Twelve of these go into every dresser, 1,440 a year: the sides of its drawer boxes, left and right.

Datum: the middle of the side's length; y along it, z up from its lower edge.

- The box runs in an opening 569.5 mm wide, between two slides 12.7 thick. Each slide can be spread by 0 to 0.5 mm.
- The box's ends are 12 thick and 140 high, with inner faces at y = ±163.5. They measure 515.4 between shoulders and have tongues 6 x 6 flush with their inner faces.
- The floor is a 6 mm sheet, underside at z = 10.
- The slide's rail is 1.2 mm steel, centred at z = 70, with screw holes at y = -140, 0 and 140 for 4 x 13 screws.
- The drawer carries 10 kg of clothes, and at worst 25 kg on its front edge.
- Stock sheet varies in thickness by several tenths of a millimetre.

The box's width must suit the slides within half a millimetre a side, and sheet thickness would use that up. So the side's own thickness is taken out of the sum. Where the ends' shoulders bear, it is cut to 14 mm measured from the outer face. The box is then 515.4 + 28 = 543.4 wide, which spreads each slide by 0.35 in bare wood. Paint and varnish take up 0.1 of that and leave 0.25, the middle of what the slide allows.

The sheet is 15 mm plywood, which holds 11.8 mm of slide screw with 3.2 to spare. It is sawn from strip to 351 x 140, grooved, drilled in a jig and varnished, but not in the seats and grooves: the ends and the floor are glued there, and glue doesn't hold on varnish. Long edges are eased 1.5 mm.

Upright grooves 6.4 wide go 6.4 below the seats for the tongues, leaving 7.6 mm of wood outside. The floor groove is 6.4 x 6.4 and runs through.

The screw holes are symmetrical about the middle, and so is everything else along the length. One piece therefore serves both hands.

The model, in CadQuery:

```python
"""Box side. Serves both hands. Origin: the middle of its inner face, which looks along -x."""

import cadquery as cq

EASE = 1.5
PLAY = 0.4
SLIDE_SCREW = (4, 13, 8, 1.5)
PILOT = {3: 2, 4: 2.8, 5: 3.5, 6: 4.2}
SLIDE_L = 350  # length, shut
SLIDE_T = 1.2  # steel thickness
SLIDE_DX = [35, 175, 315]  # screw holes of the drawer rail, back from the front end
SLIDE_SET = 0.5  # behind the drawer front
BOX_T, END_T, BOX_H, FLOOR_T, FLOOR_UP, GROOVE = 15, 12, 140, 6, 10, 6
SEAT_T = 14  # a side is cut to this thickness under the ends' shoulders, so that the sheet's own doesn't change the box's width
BOX_D = SLIDE_L + 2 * SLIDE_SET
HOUSING_Y = BOX_D / 2 - END_T + GROOVE / 2
FLOOR_Z = FLOOR_UP - BOX_H / 2
BOTH = (-1, 1)
X = cq.Vector(1, 0, 0)


def bore(body, normal, points, d, depth):
    """Holes into the face that looks along the normal."""
    for p in points:
        plane = cq.Plane(origin=p, normal=normal)
        body = body.cut(cq.Workplane(plane).circle(d / 2).extrude(-depth))
    return body


def pilot(body, normal, points, screw, through):
    """Pilot holes for a screw that has first passed through so much."""
    return bore(body, normal, points, PILOT[screw[0]], screw[1] - through)


side = cq.Workplane("XY").box(BOX_T, BOX_D, BOX_H, centered=(False, True, True)).edges("|Y").fillet(EASE)

seats = (
    cq.Workplane("YZ")
    .pushPoints([(s * (BOX_D - END_T) / 2, 0) for s in BOTH])
    .rect(END_T, BOX_H)
    .extrude(BOX_T - SEAT_T)
)
housings = (
    cq.Workplane("YZ")
    .pushPoints([(s * HOUSING_Y, 0) for s in BOTH])
    .rect(GROOVE + PLAY, BOX_H)
    .extrude(BOX_T - SEAT_T + GROOVE + PLAY)
)
floor_groove = (
    cq.Workplane("XY", origin=(0, 0, FLOOR_Z))
    .box(GROOVE + PLAY, BOX_D, FLOOR_T + PLAY, centered=(False, True, False))
)
side = side.cut(seats).cut(housings).cut(floor_groove)
side = pilot(side, X, [(BOX_T, y - SLIDE_L / 2, 0) for y in SLIDE_DX], SLIDE_SCREW, SLIDE_T)

result = side
```
